Needed, 100,000 a year: a cap over the magnet of a gas safety unit that keeps dirt off its poles and guides the moving stem. Heights are from the ledge on which its rim rests.

- Body: 13 mm shoulder, 5.5 mm high, with a groove of 12.2 mm at its foot. The groove's upper flank slopes out at 35° and ends at 1.8. The cap must go on by a straight push.
- Coil: 10 mm across, up to 12.5; one wire end on the shoulder reaches 6.1 mm off the axis.
- Armature: 9.5 mm disc, 1.5 mm thick. Its outer face must be stopped at 20.
- Stem: 3 mm, sliding 4.5 mm along the axis, with little tilt.
- Spring: 9.1 mm inside, 10.2 mm outside; it rests at 24.5, must be centred, and presses with up to 1.9 N.
- The valve disc comes down to 30.8.
- The chamber round it has a 20 mm bore.
- Gas may pass. Up to 150 °C.

Guide, armature stop, spring seat and fastening can all be one moulding. Heat-stabilised PA66 slides well on the stem and is chosen for the 150 °C.

The cup is 15 mm across with a 1 mm wall and 0.5° of draft. Its end carries an 8.8 mm boss, 3 mm high, which centres the spring. The boss is hollow, so the wall stays even.

The guide has a 3.2 mm bore and is 7.5 mm long. With 0.2 mm of play the stem can lean by 1.5°. Its inner end stands at 20 mm and stops the armature.

Three barbs, each 25° of arc and 0.32 mm deep, snap into the groove. They are ramped on both sides: below to ride over the shoulder, above to strip off the mould's core. Between them the wall can flatten, which keeps its stretch to an estimated 2%. Sloped backs hold less than square ones, but in the valve the disc meets its seat before the armature meets its stop, so the spring pushes the cap onto its ledge. On a loose unit the armature pushes outwards on its stop as hard as the spring pushes inwards; the two cancel, and only the barbs keep the cap on.

The model, in CadQuery:

```python
"""Cover."""

from math import radians, tan
import cadquery as cq

SHOULDER_D = 13
SNAP_H = 1.8
SNAP_ANGLE = 35
COVER_D, COVER_H, COVER_R, BOSS_D, BOSS_H = 15, 24.5, 1.2, 8.8, 3
WALL, DRAFT, BOSS_DRAFT = 1, 0.5, 2
GUIDE_D, GUIDE_Z = 3.2, 20  # its inner end stops the armature
BARB, BARB_ARC, BARBS = 0.32, 25, 3  # the wall flattens between them and stretches by only 2%

bore_r, roof, boss_roof = SHOULDER_D / 2, COVER_H - WALL, COVER_H + BOSS_H - WALL
ramp = BARB / tan(radians(SNAP_ANGLE))

# cup
cover = cq.Workplane("XY").circle(COVER_D / 2).extrude(COVER_H, taper=DRAFT).faces(">Z").edges().fillet(COVER_R)

# boss that centres the spring
boss = cq.Workplane("XY", origin=(0, 0, COVER_H)).circle(BOSS_D / 2).extrude(BOSS_H, taper=BOSS_DRAFT)
cover = cover.union(boss).faces(">Z").edges().fillet(WALL / 2)
cover = (
    cover.edges("%CIRCLE")
    .filter(lambda e: abs(e.radius() - BOSS_D / 2) < 0.01 and abs(e.Center().z - COVER_H) < 0.01)
    .fillet(WALL / 4)
)

# room, hollow of the boss and guide
room = (
    cq.Workplane("XZ")
    .polyline([
        (0, 0),
        (bore_r, 0),
        (bore_r, SNAP_H),
        (bore_r - (roof - SNAP_H) * tan(radians(DRAFT)), roof),
        (BOSS_D / 2 - WALL, roof),
        (BOSS_D / 2 - WALL - BOSS_H * tan(radians(BOSS_DRAFT)), boss_roof),
        (GUIDE_D / 2 + WALL, boss_roof),
        (GUIDE_D / 2 + WALL - (boss_roof - GUIDE_Z) * tan(radians(BOSS_DRAFT)), GUIDE_Z),
        (0, GUIDE_Z),
    ])
    .close()
    .revolve(360, (0, 0, 0), (0, 1, 0))
)
cover = cover.cut(room)
for z in (roof, boss_roof):
    cover = cover.edges("%CIRCLE").filter(lambda e: abs(e.Center().z - z) < 0.01).fillet(WALL / 3)
cover = cover.faces(">Z").workplane(origin=(0, 0, 0)).hole(GUIDE_D)

# ramped on both sides, to go over the shoulder and to strip off the mould's core
barb = (
    cq.Workplane("XZ")
    .polyline([(bore_r, 0), (bore_r, SNAP_H), (bore_r - BARB, SNAP_H - ramp), (bore_r - BARB, 2 * ramp)])
    .close()
    .revolve(BARB_ARC, (0, 0, 0), (0, 1, 0))
)
for k in range(BARBS):
    cover = cover.union(barb.rotate((0, 0, 0), (0, 0, 1), 360 * k / BARBS - BARB_ARC / 2))

result = cover
```
